- Driven tyre of an indoor robot car that runs on smooth floors and 5 degree ramps.
- Datum: wheel's inner face, distances outward along the axle.
- Hub: rim 29 mm across, from 0 to 16.5 mm, with a bead 0.4 mm high and 1.2 mm wide round it at 8.2 mm. The rim is open inside.
- The axle must stand 21 mm above the floor.
- The car's base plate ends 1.5 mm inside the datum; outward there is room for 25 mm.
- Loads: 1.8 N on the floor; 40 N·mm at motor stall, so up to 1.9 N of push; the car may be lifted by the tyre, 5.4 N.
- It must go on and come off by hand, without glue.
- Quantity: 2,000 a year.

Grip on smooth floors and a fit without glue both call for soft, stretchy rubber. Natural rubber, compression-moulded, gives both.

The axle's height fixes the diameter at 42 mm. The bore is 28 mm, so it stretches by 1 mm, about 3.6%, on the rim. A groove in the bore takes the hub's bead. At the outer side a 2.5 mm lip with a 25 mm opening closes over the rim's edge, so the tyre can't creep inward. That makes the tyre 19 mm wide, within the 25 mm allowed.

The tread has 20 wavy grooves on each half, 1.8 mm wide at the shoulder, narrowing to 1.1 mm at the middle, and 1.2 mm deep, with a 0.8 mm rib left between the halves. The mould parts on that rib. Each groove curves only in its inner half and runs out straight to the shoulder, so the rubber strips off the mould's ridges as the halves open. The shoulders are rounded to 4 mm.

The model, in build123d:

```python
"""Tyre."""

from build123d import *

TYRE_D = 42
TYRE_W = 19
TYRE_SHOULDER = 4
TYRE_LIP, TYRE_MOUTH, TYRE_STRETCH = 2.5, 25, 1
BLOCKS, GROOVE_W, GROOVE_DEEP, TREAD_RIB = 20, 1.8, 1.2, 0.8
GROOVE_BENDS = [(0.5, 1), (1.2, 4.5)]  # each wall: aside, along; the wave runs out straight, so that the tyre strips from its mould
RIM_D = 29
HUB_WEB_Z = 8.2
BEAD_H, BEAD_W = 0.4, 1.2  # keeps the tyre from walking off


def make_tread_grooves():
    """Wavy grooves across the tread, broken by a thin rib round its middle."""
    outer, middle, rib = TYRE_D / 2, TYRE_W / 2, (TYRE_W + TREAD_RIB) / 2
    with BuildPart() as groove:
        with BuildSketch(Plane.YZ.offset(outer - GROOVE_DEEP)):
            with BuildLine():
                bends = [TangentArc((y, rib + along), (y - aside, rib), tangent=(0, -1)) for y, (aside, along) in zip((0, GROOVE_W), GROOVE_BENDS)]
                Polyline(bends[0] @ 0, (0, TYRE_W), (GROOVE_W, TYRE_W), bends[1] @ 0)
                Line(bends[0] @ 1, bends[1] @ 1)
            make_face()
        extrude(amount=2 * GROOVE_DEEP, dir=(1, 0, 0))
    with BuildPart() as grooves:
        with PolarLocations(0, BLOCKS):
            add([groove.part, groove.part.rotate(Axis((0, 0, middle), (1, 0, 0)), 180)])
    return grooves.part


outer, bore, seat = TYRE_D / 2, (RIM_D - TYRE_STRETCH) / 2, TYRE_W - TYRE_LIP
with BuildPart() as tyre:
    with BuildSketch(Plane.XZ) as section:
        Polygon((bore, 0), (outer, 0), (outer, TYRE_W), (TYRE_MOUTH / 2, TYRE_W), (TYRE_MOUTH / 2, seat), (bore, seat),
                (bore, HUB_WEB_Z + BEAD_W / 2), (bore + BEAD_H, HUB_WEB_Z + BEAD_W / 4), (bore + BEAD_H, HUB_WEB_Z - BEAD_W / 4), (bore, HUB_WEB_Z - BEAD_W / 2), align=None)
        fillet(section.vertices().group_by(Axis.X)[-1], TYRE_SHOULDER)
        fillet([section.vertices().sort_by_distance(corner)[0] for corner in ((TYRE_MOUTH / 2, TYRE_W), (bore, 0))], 0.8)
    revolve(axis=Axis.Z)
    add(make_tread_grooves(), mode=Mode.SUBTRACT)

result = tyre.part
```
